A gas passage inside an aluminium 6061 reactor lid is drilled from the outside, and the mouth of the drilling has to be closed for good. The hole is 4 mm in diameter and runs radially inward from the lid's cylindrical face at radius 192.5 mm. An upright 3 mm gas hole crosses it with its axis at radius 186 mm and must stay free. The closure has to be helium-tight between room air and process gas (mostly hydrogen) under vacuum, and nothing may stand out from the lid. One per lid, 20 lids a year.

Air presses on a 4 mm hole with only about 1.3 N, so tightness matters here and strength doesn't. A pin of the lid's own alloy, welded over, can't loosen or age as a thread or a seal might.

The pin is cropped from drawn 6061 rod at Ø3.96, which slides into the hole with 0.04 mm of play. It is 3.5 mm long. Set 0.5 mm below the lid's face, it ends at radius 188.5, and the upright gas hole begins at 187.5: 1 mm stays free.

Both ends have a 0.6 mm chamfer. The inner one leads the pin in; the outer one, with the 0.5 mm recess, leaves a small groove for the weld. As both ends are alike, it can't go in the wrong way round.

CAD program (CadQuery, mm):

```python
"""Gas plug."""

import cadquery as cq

PIN_CHAMFER = 0.6
SHAFT_PLAY = 0.04
GAS_CROSS_HOLE = 4

d = GAS_CROSS_HOLE - SHAFT_PLAY
z1 = 3.5

result = (
    cq.Workplane("XY")
    .circle(d / 2)
    .extrude(z1)
    .faces("<Z or >Z")
    .edges()
    .chamfer(PIN_CHAMFER)
)
```
